A sliding jaw carries one finger of an air gripper and is driven by a wedge. Heights run from the guide's floor, distances from the gripper's axis, jaw closed.
1. Guide: slot 8.05 mm wide; below it a foot space 14.3 mm wide and 6.07 mm high.
2. Wedge: T-shaped wing sloping 40° from the axis, 5.6 mm over its ribs, 3 mm neck 2.97 mm long, ribs 2.56 mm thick. Its outer face lies 11.03 mm, square to the slope, from a point on the axis 3.5 mm below the floor. The wing reaches 12 mm from the axis. It rises 5 mm and moves the jaw 4.2 mm out.
3. The wing enters straight from above with the jaw drawn 7.5 mm out.
4. A cover lies 9.5 mm up, out to 7 mm.
5. Finger: seat 8 h9 wide, from 8 to 28 mm, 13.5 mm up; two M4 threads 11 mm apart; 2 H9 cross slot.
6. Load: 148 N either way along the travel, 30 mm above the seat.
7. Dry, greased; 4,000 a year.

The wing rubs on narrow lips while the finger load cocks the jaw, so I mill it from C45 bar, harden it, grind the guide faces and plate it with nickel. The slanted T-slot is cut on an angle fixture.

That slot is 6.2 mm wide in a 14 mm foot. The 3.9 mm left on each side ties the lips to the jaw. The mouth is 3.4 mm, so each lip carries a rib over 1.1 mm.

The foot, 14 by 6 mm, runs 5.3 mm inward of the seat, but the web only 3 mm. This opens the slanted slot from above, and the wing can drop in. The inner end is 9.3 mm high and passes under the cover. Shallow reliefs run along the foot, beside the round that the grinding wheel leaves at the web. Web and cross slot are cut with 0.02 mm of room for the plating.

CAD program (CadQuery, mm):

```python
"""Jaw. x = 0 at the inner end of the finger seat, z = 0 under the foot. The cam is the wedge that drives it."""

import math
import cadquery as cq

M4 = (4, 0.7, 3.3)
DRILL_POINT = 118
EDGE = 0.3  # usual chamfer
BREAK = 0.2  # chamfer on thin lands
WALL_TOP = 27  # underside of the wedge, jaw closed; this and SLOT_FLOOR are heights from the gripper's rear face
SLOT_FLOOR = 30.5
GUIDE_PLAY = 0.07  # before coating; about 0.04 after, greased
JAW_GAP = 16  # closed
PLATING_ROOM = 0.02  # keeps the fingers' fits in tolerance under the nickel
JAW_L, JAW_W, JAW_H = 20, 8 - PLATING_ROOM, 13.5  # finger seat, 8 h9 once plated
FOOT_W, FOOT_H = 14, 6
JAW_CORNER = 0.5
ROOT_W, ROOT_DEPTH, ROOT_R = 0.8, 0.25, 0.2  # relief in the foot along each side of the web
ROOT_Y = 4.1  # it begins beside the round that the grinding wheel leaves at the web
FINGER_PITCH = 11
FINGER_THREAD, FINGER_DRILLED = 8, 9.5
FINGER_SINK = 4.8
KEY_W, KEY_DEPTH = 2 + PLATING_ROOM, 2  # finger locating slot, 2 H9 once plated
FOOT_NOSE, WEB_NOSE, NOSE_H = 5.3, 3, 9.3  # inner end; the shorter web leaves the slanted slot open from above
JAW_Z = SLOT_FLOOR + GUIDE_PLAY / 2
WEDGE_ANGLE = 40  # from the gripper's axis
WEDGE_FLOOR = 11.1
WEDGE_UNDERCUT = 8.4
WEDGE_LIP = 6
WEDGE_LEAD = 0.5  # lead-in on the jaw's nose and the tips of its lips
WEDGE_SLOT_W, WEDGE_MOUTH_W = 6.2, 3.4
HEAD_L = 24


def polar(radius, angle):
    return radius * math.cos(math.radians(angle)), radius * math.sin(math.radians(angle))


def point_length(d, angle=DRILL_POINT):
    """Length of a drill's point."""
    return d / 2 / math.tan(math.radians(angle / 2))


def wedge_plane(depth, origin=(0, 0, 0)):
    """Parallel to a slope of the cam whose head stands at origin; x across the slope, z out of it."""
    plane = cq.Plane(origin=origin, xDir=(0, 1, 0), normal=(SLOPE_COS, 0, SLOPE_SIN))
    return cq.Workplane(plane).workplane(offset=depth)


def stepped_hole(d, depth, drill, drilled, sink, at):
    """The room of a countersunk hole, tapped or reamed to d, that goes down from the point at."""
    outline = [(0, 0), (sink / 2, 0), (d / 2, (d - sink) / 2), (d / 2, -depth), (drill / 2, -depth),
               (drill / 2, -drilled), (0, -drilled - point_length(drill))]
    return cq.Workplane("XZ").polyline(outline).close().revolve(360, (0, 0), (0, 1)).translate(at)


FINGER_X = [(JAW_L + side * FINGER_PITCH) / 2 for side in (-1, 1)]
CAM_IN_JAW = (-JAW_GAP / 2, 0, WALL_TOP - JAW_Z)  # the cam's origin in the closed jaw's coordinates
SLOPE_COS, SLOPE_SIN = polar(1, WEDGE_ANGLE)
LIP_TIP = (FOOT_H - CAM_IN_JAW[2] - WEDGE_UNDERCUT * SLOPE_SIN) / SLOPE_COS  # how far up the slope the jaw's lips reach
MOUTH_SIDE = [(WEDGE_MOUTH_W / 2, -HEAD_L / 2), (WEDGE_MOUTH_W / 2, LIP_TIP - WEDGE_LEAD),
              (WEDGE_MOUTH_W / 2 + 3 * WEDGE_LEAD, LIP_TIP + 2 * WEDGE_LEAD)]

# Foot
foot = (
    cq.Workplane("XY", origin=((JAW_L - FOOT_NOSE) / 2, 0, 0))
    .box(JAW_L + FOOT_NOSE, FOOT_W, FOOT_H, centered=(True, True, False))
    .edges("|Z").fillet(JAW_CORNER)
    .faces("<Z").edges().chamfer(EDGE)
)
foot_edges = (
    cq.Workplane("YZ", origin=(-JAW_L, 0, 0))
    .pushPoints([(-FOOT_W / 2, FOOT_H), (FOOT_W / 2, FOOT_H)])
    .polygon(4, 2 * EDGE)
    .extrude(2 * JAW_L)
)

# Web and finger seat
web = (
    cq.Workplane("XY", origin=((JAW_L - WEB_NOSE) / 2, 0, FOOT_H))
    .box(JAW_L + WEB_NOSE, JAW_W, NOSE_H - FOOT_H, centered=(True, True, False))
    .edges("|Z").fillet(JAW_CORNER)
)
seat = (
    cq.Workplane("XY", origin=(JAW_L / 2, 0, NOSE_H))
    .box(JAW_L, JAW_W, JAW_H - NOSE_H, centered=(True, True, False))
    .edges("|Z").fillet(JAW_CORNER)
    .faces(">Z").edges().chamfer(EDGE)
)
jaw = foot.cut(foot_edges).union(web).union(seat)

# Relief along both roots of the web
relief = (
    cq.Workplane("XY", origin=(0, 0, FOOT_H))
    .pushPoints([(0, side * (ROOT_Y + ROOT_W / 2)) for side in (-1, 1)])
    .box(2 * JAW_L, ROOT_W, 2 * ROOT_DEPTH)
    .edges("|X").fillet(ROOT_R)
)
jaw = jaw.cut(relief)

# Lead-in on the nose
lead_in = cq.Workplane("XZ", origin=(-WEB_NOSE, JAW_W, NOSE_H)).polygon(4, 2 * WEDGE_LEAD).extrude(2 * JAW_W)
jaw = jaw.cut(lead_in)

# Locating slot and finger threads
key = cq.Workplane("XZ", origin=(JAW_L / 2, JAW_W, JAW_H))
jaw = jaw.cut(key.rect(KEY_W, 2 * KEY_DEPTH).extrude(2 * JAW_W))
jaw = jaw.cut(key.polygon(4, KEY_W + 2 * BREAK).extrude(2 * JAW_W))
for x in FINGER_X:
    jaw = jaw.cut(stepped_hole(M4[0], FINGER_THREAD, M4[2], FINGER_DRILLED, FINGER_SINK, (x, 0, JAW_H)))

# Slanted T-slot for the cam's wing: lip face, undercut and mouth
for start, end, width in ((0, WEDGE_LIP, 2 * FOOT_W), (WEDGE_UNDERCUT, WEDGE_FLOOR, WEDGE_SLOT_W)):
    jaw = jaw.cut(wedge_plane(start, CAM_IN_JAW).rect(width, 2 * JAW_L).extrude(end - start))
mouth = (
    wedge_plane(WEDGE_LIP, CAM_IN_JAW)
    .polyline(MOUTH_SIDE + [(-across, up) for across, up in reversed(MOUTH_SIDE)])
    .close()
    .extrude(WEDGE_UNDERCUT - WEDGE_LIP)
)
jaw = jaw.cut(mouth)

result = jaw
```
